Between a mounting plate and the lever that swings in front of it, 9 mm has to be held open round a 7.5 mm rivet shank. The rivet's 9 mm shoulder presses on one end of this piece and the plate's flat seat, 16 mm across, on the other; the lever slides on the same end, round the shoulder. A spring-loaded bar swings up beside it and must be able to bring its edge to 6.1 mm from the shank's axis before it comes to rest on this piece, with up to 100 N. Bending at the plate is taken as 20 N m, more than the shank should carry alone. We need 50,000 a year, for an unheated attic with some condensation.

The shank alone would see 20 N m / 41 mm³, about 490 MPa, so this sleeve has to stiffen it. That calls for the largest diameter the swinging bar allows: 12 mm, which lets the bar come 0.1 mm closer than it must.

The bore is 7.7 mm, 0.2 mm over the shank, and the wall is 2.15 mm. The length is 9 mm with square ends, because the clamped sleeve shares bending only while its ends stay shut. The rivet's shoulder bears on a ring just 0.65 mm wide, so the bore's edges are left plain. The outer edges are rounded by 0.2 mm.

C10C wire suits cold forming: a slug is extruded into a cup and its floor is pierced out. Zinc plating covers the exposed side.

The part in FreeCAD (millimetres):

```python
"""Spacer."""

import FreeCAD as App
import Part
from FreeCAD import Vector

spacer_d = 12
spacer_l = 9
hole_play = 0.2  # round a shank
neck_r = 0.2
pivot_shank_d = 7.5

spacer = Part.makeCylinder(spacer_d / 2, spacer_l)
rims = [e for e in spacer.Edges if isinstance(e.Curve, Part.Circle)]
spacer = spacer.makeFillet(neck_r, rims)

hole = Part.makeCylinder(
    (pivot_shank_d + hole_play) / 2, spacer_l + 2, Vector(0, 0, -1)
)
spacer = spacer.cut(hole)

result = spacer
Part.show(result)
```
